Background: a gripper's drive disc swings each finger holder through a short connecting piece with a pin at either end.
- Pin axes parallel, 18 mm apart.
- Both pins are 3 mm stainless. They must sit tight in this piece and turn in its neighbours.
- Each neighbour is a fork with a gap of 14.6 mm.
- Load along the piece: 107 N in compression, 80 N in tension at worst.
- It turns 29° against the disc and about 92° against the holder, without grease.
- Room: everything within 3.7 mm of the line between the axes. Material wider than the forks' gap must stay 3.2 mm from the disc pin's axis and 5.5 mm from the holder pin's.
- 300 a year, in a dry hall.

The loads are small; what counts is a true 18 mm between two tight pins. I sinter the link in PA12 on its side with pilot holes, then drill and ream both seats in one jig, so the printer's tolerance doesn't reach the pin distance.

The tongues are 14 mm wide, which leaves 0.3 mm a side in the forks. Using that full width keeps the pressure on the pin at 107 / (14 × 3) = 2.5 MPa. The seats finish at 2.95 mm and grip the 3 mm pins.

Eyes of 3 mm radius leave about 1.5 mm of wall. In tension the two walls carry 80 / (2 × 1.5 × 14) = 1.9 MPa. A straight back lies 3.4 mm from the centre line, inside the 3.7 mm allowed. Between the forks the body widens to 18 mm, clear of both pins. Small chamfers ease the edges and the seats' mouths.

CAD program (CadQuery, mm):

```python
"""Link. From the disc's pin along x to the holder's."""

import math
import cadquery as cq

SIDE_PLAY = 0.3  # beside each hinge tongue
LINK_L = 18
PIN_PRESS = 2.95
TONGUE_W, EYE_R = 14, 3
LINK_W, LINK_BACK, LINK_BACK_FROM, LINK_BACK_TO, LINK_BACK_RUNOUT = 18, 3.4, 2, 15, 20
LINK_SHOULDER = ((2.7, LINK_BACK), (13.4, LINK_BACK), (12.8, 2), (9, -1.5), (3.3, -2.5), (3.3, 1))


def polar(radius, angle):
    return radius * math.cos(math.radians(angle)), radius * math.sin(math.radians(angle))


def tongue_bore(x, width):
    """The seat of a pin through a tongue."""
    r, end = PIN_PRESS / 2, width / 2
    return (
        cq.Workplane("XY")
        .polyline([
            (0, -end),
            (r + SIDE_PLAY, -end),
            (r, -end + SIDE_PLAY),
            (r, end - SIDE_PLAY),
            (r + SIDE_PLAY, end),
            (0, end),
        ])
        .close()
        .revolve(360, (0, 0), (0, 1))
        .translate((x, 0, 0))
    )


x, z = polar(EYE_R, 90 - LINK_BACK_RUNOUT)
back = (
    cq.Workplane("XZ")
    .polyline([
        (0, 0),
        (LINK_L, 0),
        (LINK_L + x, z),
        (LINK_BACK_TO, LINK_BACK),
        (LINK_BACK_FROM, LINK_BACK),
        (-x, z),
    ])
    .close()
    .extrude(TONGUE_W / 2, both=True)
)
shoulder = cq.Workplane("XZ").polyline(LINK_SHOULDER).close().extrude(LINK_W / 2, both=True)

link = (
    cq.Workplane("XZ")
    .center(LINK_L / 2, 0)
    .slot2D(LINK_L + 2 * EYE_R, 2 * EYE_R)
    .extrude(TONGUE_W / 2, both=True)
    .union(back)
    .faces("|Y")
    .edges()
    .chamfer(SIDE_PLAY)
    .union(shoulder)
)
for x in (0, LINK_L):
    link = link.cut(tongue_bore(x, TONGUE_W))

result = link
```
